Unused breaker cells have a door with a large opening, which must be closed from the front.

- The opening is 296 mm wide and 368 mm high, in a flat steel door 2 mm thick.
- M4 threads in the door lie at x = ±157 and z = ±194 mm from the opening's centre.
- The closure must come off only with a tool, keep fingers out (IP20), and be earthed through the door like the rest of the enclosure.
- It is seen from the front, so it should lie flat and hide the opening's edge.
- Indoor use, no load beyond a hand's push.
- 600 a year.

A flat sheet on the outside of the door is enough: there is no load to carry and nothing to locate except four screws. It is 2 mm DC01, laser cut and painted grey, which needs no tool of its own at 600 a year.

At 336 x 408 mm it laps the opening by 20 mm on every side. That hides the cut edge and leaves no gap for a finger. The screw holes sit 11 mm from the side edges and 10 mm from top and bottom, so the sheet is held close to its corners.

The holes are 4.5 mm, which gives M4 screws a little room to line up with the door's threads. The screws also tie the plate to the door electrically, provided that paint is kept off the threads and from under the heads. The corners have a 2 mm radius, so they do not catch a sleeve. Both hole pairs are symmetrical, so the plate fits either way up.

CAD program (build123d, mm):

```python
"""Blank plate."""

from build123d import *

COVER_T = 2
CLEAR_4 = 4.5
BLANK_W, BLANK_H = 336, 408
BLANK_SCREWS = [(x, z) for x in (-157, 157) for z in (-194, 194)]
CUT = Mode.SUBTRACT


def front(y=0):
    """Sketch in (x, z); extrudes toward the operator."""
    return Plane.XZ.offset(-y)


def discs(d, points, mode=Mode.ADD):
    with Locations(*points):
        Circle(d / 2, mode=mode)


def holes(d, points):
    discs(d, points, CUT)


with BuildPart() as part:
    with BuildSketch(front()):
        RectangleRounded(BLANK_W, BLANK_H, 2)
        holes(CLEAR_4, BLANK_SCREWS)
    extrude(amount=COVER_T)

result = part.part
```
